The cap covers the back of a child's fingerless hand and joins it to the frame of a prosthetic hand. Datum: the knuckle axis at mid-width, with distances rearward and upward.

- The hand is 40 mm wide and needs about 2 mm of padding on each side.
- The frame's two hinge arms stand outside the cap, with their inner faces 48 mm apart. M3 fixings pass through them at axis height: 20 and 28.2 mm back on the thumb side; 20, 36.4 and 44.6 mm back on the far side.
- A cord guide sits across the top, centred 37.3 mm back and 20 mm up, on a surface that climbs rearward at 14°. Its two M3 screws are 9.9 mm to each side of the middle.
- Five cords, four of them over the front edge, pull 65 N at the guide. A palm strap inside the walls takes 30 N.
- The knuckle block ends 10 mm back.
- Each cap fits one child; 40 are needed yearly.
- Worn all day, 0 to 40 °C.

Every hand is different, so a mould can't pay. A flat ABS blank is cut by router, heated and draped over a form of the child's hand. The sheet is 2.5 mm thick. With the outer faces against arms 48 mm apart, that leaves 43 mm inside, or 39 mm once both sides are padded. The padding must give the last millimetre to a 40 mm hand.

The section has two flat walls, which bolt squarely to the arms, and a shallow crown of 45 mm radius that seats the guide. Shoulders of 11 mm radius join them. The whole shell tilts 14° to follow the back of the hand.

The front edge over the knuckles is cut back in a smooth curve, because the cords ride over it. A square outer corner would fray them, so it is rounded to 1 mm from wall to wall. Holes are drilled after draping, since the sheet moves as it bends: five of 3.4 mm in the walls for studs and two of 4.1 mm in the crown for threaded inserts. Both are fitted from inside, so all tightening is done from outside.

CAD program (CadQuery, mm):

```python
"""Hand cap, in its own frame.

The origin is on the knuckle axis at the outer face of the far wall, 24 mm from mid-width.
x runs rearward and climbs at 14 degrees, y points up, square to x, and z points to the thumb side.
CAP is the place of this frame from the brief's datum.
"""

from math import cos, degrees, radians, sin
import cadquery as cq

BOLT_HOLE = 3.4
INSERT_HOLE = 4.1
CAP_HEAD_LIFT = 0.12
HAND_WIDTH = 66
BAR_THICK = 5
ARM_THICK = 4
BAR_Y = HAND_WIDTH / 2 - BAR_THICK  # inner faces
ARM_Y = BAR_Y - ARM_THICK
FIRST_HOLE, HOLE_PITCH = 20, 8.2
ARM_HOLES = [FIRST_HOLE + k * HOLE_PITCH for k in range(6)]
NEAR_SCREWS = ARM_HOLES[:2]
FAR_SCREWS = [ARM_HOLES[k] for k in (0, 2, 3)]
SHEET = 2.5
CAP_Y = ARM_Y
CAP_TILT = 14
CAP_CROWN, CAP_CROWN_ANGLE, CAP_SHOULDER = 45, 32, 11
CAP_FLAT = (CAP_Y - CAP_SHOULDER - (CAP_CROWN - CAP_SHOULDER) * sin(radians(CAP_CROWN_ANGLE / 2))) / cos(radians(CAP_CROWN_ANGLE / 2))
CAP_BENDS = [(-3, 90 - CAP_CROWN_ANGLE / 2, CAP_SHOULDER), (CAP_FLAT, CAP_CROWN_ANGLE, CAP_CROWN), (CAP_FLAT, 90 - CAP_CROWN_ANGLE / 2, CAP_SHOULDER)]
CAP_FRONT = 20
CAP_PATTERN = [(12.5, -11, 2), (47.5, -19.5, 2), (51, -6, 10), (46, 11.5, 20), (46, 41.5, 20), (51, 59, 20), (56, 70, 5), (55.5, 77, 8), (59.5, 87.5, 1), (48.5, 71, 4), (12.5, 62, 2), (CAP_FRONT, 35.5, 20), (CAP_FRONT, 15.5, 20)]
CAP_EDGE = [(10.8, -17, 0), (CAP_FRONT, 15.5, 20), (CAP_FRONT, 35.5, 20), (10.8, 68, 0)]  # the pattern's front edge, run on past both walls
EDGE_RADIUS = 1  # of its outer corner, so that it doesn't fray the cords
GUIDE_PITCH = 6.6
GUIDE_SCREWS = (-1.5 * GUIDE_PITCH, 1.5 * GUIDE_PITCH)
CAP_GUIDE_ALONG = 41
FLIP = cq.Location((0, 0, 0), (1, 0, 0), 180)
TO_NEAR, TO_FAR = (cq.Location((0, 0, 0), (1, 0, 0), angle) for angle in (90, -90))  # turn +z to the thumb side and to the far side


def form_of(rows):
    """The bends of a form, laid out flat along y for the middle of the sheet: start, angle, radius and width of each."""
    form, around = [], 0
    for flat, angle, radius in rows:
        width = radians(angle) * (radius - SHEET / 2)
        form.append((around + flat, angle, radius, width))
        around += flat + width
    return form


def on(form, x, y):
    """Where a spot of the flat pattern lies once draped, on the shell's outer face and with z toward the skin."""
    place = cq.Location((0, 0, 0))
    for start, angle, radius, width in form:
        share = min(max((y - start) / width, 0), 1)  # how far the spot lies into the bend
        if share:
            place = place * cq.Location((0, start, radius), (1, 0, 0), angle * share) * cq.Location((0, -start - width * share, -radius))
    return place * cq.Location((x, y, 0))


def point(form, x, y, depth):
    """A draped spot, so deep inside the shell's outer face."""
    return cq.Vector(*(on(form, x, y) * cq.Location((0, 0, depth))).toTuple()[0])


def spline(points):
    return cq.Edge.makeSpline(points, parameters=list(range(len(points))))


def pattern(corners):
    """A flat pattern: a polygon with a radius at each corner."""
    flat = cq.Face.makeFromWires(cq.Wire.makePolygon([cq.Vector(x, y, 0) for x, y, _ in corners], close=True))
    for x, y, radius in corners:
        if radius:
            corner = min(flat.Vertices(), key=lambda v: (v.Center() - cq.Vector(x, y, 0)).Length)
            flat = flat.fillet2D(radius, [corner])
    return flat


def draped(form, flat, start, thick):
    """A flat pattern bent over its form, from start to start + thick inside the shell's outer face."""
    def at(y, depth):
        spot = point(form, 0, y, depth)
        return spot.y, spot.z

    box, end = flat.BoundingBox(), start + thick
    low, high = box.ymin - 2, box.ymax + 2
    sheet = cq.Workplane("YZ", origin=(box.xmin - 5, 0, 0)).moveTo(*at(low, start))
    for y, _, _, width in form:
        sheet = sheet.lineTo(*at(y, start)).threePointArc(at(y + width / 2, start), at(y + width, start))
    sheet = sheet.lineTo(*at(high, start)).lineTo(*at(high, end))
    for y, _, _, width in reversed(form):
        sheet = sheet.lineTo(*at(y + width, end)).threePointArc(at(y + width / 2, end), at(y, end))
    sheet = sheet.lineTo(*at(low, end)).close().extrude(box.xmax - box.xmin + 10)

    knife = []
    for edge in flat.Edges():
        steps = max(round(edge.Length() / 1.5), 4)
        spots = [edge.positionAt(k / steps) for k in range(steps + 1)]
        rails = [spline([point(form, spot.x, spot.y, depth) for spot in spots]) for depth in (start - 0.5, end + 0.5)]
        knife.append(cq.Face.makeRuledSurface(*rails))
    halves = sheet.val().split(cq.Shell.makeShell(knife)).Solids()
    middle = flat.Center()
    return next(half for half in halves if half.isInside(point(form, middle.x, middle.y, start + thick / 2)))


def rounded(shell, form, corners, radius, flats=4):
    """A draped shell with the outer corner of its front edge rounded, in narrow flats that keep within 2% of the radius."""
    spots = []
    for edge in sorted(pattern(corners).Edges(), key=lambda e: e.Center().x)[1:]:  # all but the line that closes the pattern
        steps = max(round(edge.Length() / 1.5), 4)
        spots += [edge.positionAt((k + 0.5) / steps) for k in range(steps)]
    spots.sort(key=lambda spot: spot.y)
    turn = radians(90 / flats)
    reach = radius / cos(turn / 2)
    section = [cq.Vector(radius - reach * sin(k * turn), radius - reach * cos(k * turn), 0) for k in range(flats + 1)]  # back from the edge, and into the sheet
    section[0], section[-1] = section[0] * 2 - section[1], section[-1] * 2 - section[-2]  # the outer flats run on out of the sheet
    rails = [spline([point(form, spot.x + corner.x, spot.y, corner.y) for spot in spots]) for corner in section]
    knife = [cq.Face.makeRuledSurface(a, b) for a, b in zip(rails, rails[1:])]
    return max(shell.split(cq.Shell.makeShell(knife)).Solids(), key=lambda half: half.Volume())


def crown(form, along):
    """The middle of a form's crown, with x along it and z outward."""
    start, _, _, width = form[1]
    return on(form, along, start + width / 2) * FLIP


def astride(reach):
    """From the middle of the crown, so far round it."""
    return cq.Location((0, 0, -CAP_CROWN), (1, 0, 0), -degrees(reach / CAP_CROWN)) * cq.Location((0, 0, CAP_CROWN))


CAP_FORM = form_of(CAP_BENDS)
CAP = cq.Location((0, CAP_Y, 0), (0, 1, 0), -CAP_TILT) * TO_NEAR
CAP_CROWN_PLACE = crown(CAP_FORM, CAP_GUIDE_ALONG)
CAP_WALL_HEADS = [CAP.inverse * cq.Location((x, side * (CAP_Y - SHEET), 0)) * facing for side, facing, row in ((-1, TO_FAR, NEAR_SCREWS), (1, TO_NEAR, FAR_SCREWS)) for x in row]
CAP_GUIDE_HEADS = [CAP_CROWN_PLACE * astride(reach) * cq.Location((0, 0, -SHEET - CAP_HEAD_LIFT)) * FLIP for reach in GUIDE_SCREWS]

shell = rounded(draped(CAP_FORM, pattern(CAP_PATTERN), 0, SHEET), CAP_FORM, CAP_EDGE, EDGE_RADIUS)
cap = cq.Workplane(obj=shell)
for heads, diameter in ((CAP_WALL_HEADS, BOLT_HOLE), (CAP_GUIDE_HEADS, INSERT_HOLE)):
    for head in heads:
        cap = cap.cut(cq.Workplane(cq.Plane(head)).circle(diameter / 2).extrude(-(SHEET + 1)))

result = cap
```
